A battery gauge on top of a toy aircraft needs one light guide for its four red lamps. Take y along the craft's centre line and z up from the ground.

The lamps sit on a circuit board whose top is at z = 53.1, at y = 5, 15, 25 and 35. Above them the canopy has a slot at least 4.6 mm wide, from y = 2.7 to 37.8. A cover strip closes the slot. Its underside is at z = 57.85 and its top at z = 60.1, and it has a 2.4 mm hole over each lamp.

The guide should show four separate red points flush with the strip or just proud of it. It must stay put between board and strip with no screw or glue. It sees fingertips and daylight, no other load. Yearly need: 50,000.

One piece for four lamps saves handling, so the lens is a bar with four pips, moulded in red polycarbonate. The bar is 34 x 4 mm and 1.4 mm thick, which leaves 0.3 mm a side in the slot. Its top is at z = 57.8, just under the strip.

Each pip is 2.16 mm across in its 2.4 mm hole and ends at z = 60.2, 0.1 mm proud, with a 0.3 mm chamfer for easy entry.

Two round feet reach down to the board at z = 53.1. The strip above and the board below then trap the lens with 0.05 mm of play. The feet stand at y = 11 and 31, between lamps, so they cover none. The bar's underside stays 3.3 mm above the board, which leaves room for the lamps.

The part in OpenSCAD (millimetres):

```openscad
// Gauge lens. A light guide over the four gauge lamps. Two feet stand on the board, so that the spine (the cover strip) traps it.

$fn = 96;
eps = 0.01;

CANOPY_TOP = 58.5;  // the canopy's top
SPINE_SUNK = 0.7;
SPINE_PROUD = 1.6;
GAUGE_LAMPS = [for (k = [0:3]) 5 + 10 * k];
GAUGE_PIP_R = 1.2;
GAUGE_BOARD = [12, -5.5, 60, 51.9];  // width, from, to, underside
GAUGE_T = 1.2;
GAUGE_TOP = GAUGE_BOARD[3] + GAUGE_T;

top = CANOPY_TOP;
bar_width = 4;
bar_height = 1.4;
pip_chamfer = 0.3;

// A round boss or core pin with that radius at z0, growing toward z1.
module post(x, y, z0, z1, radius, draft = 0.6) {
    translate([x, y, z0])
        cylinder(h = z1 - z0, r1 = radius, r2 = radius + (z1 - z0) * tan(draft));
}

// The bar over the lamps, narrower toward the board.
module bar(taper = 1) {
    hull()
        for (y = [GAUGE_LAMPS[0], GAUGE_LAMPS[3]])
            translate([0, y, top - SPINE_SUNK - bar_height])
                cylinder(h = bar_height, r1 = bar_width / 2 - bar_height * tan(taper), r2 = bar_width / 2);
}

// A round pip with a chamfered top, rooted in the bar.
module pip(r, h) {
    rotate_extrude()
        polygon([
            [0, -eps],
            [r, -eps],
            [r, h - pip_chamfer],
            [r - pip_chamfer, h],
            [0, h]
        ]);
}

union() {
    bar();
    for (i = [0, 2])
        post(0, (GAUGE_LAMPS[i] + GAUGE_LAMPS[i + 1]) / 2 + 1, GAUGE_TOP, top - SPINE_SUNK - 1, 1);
    for (y = GAUGE_LAMPS)
        translate([0, y, top - SPINE_SUNK])
            pip(GAUGE_PIP_R - 0.12, SPINE_SUNK + SPINE_PROUD + 0.1);
}
```
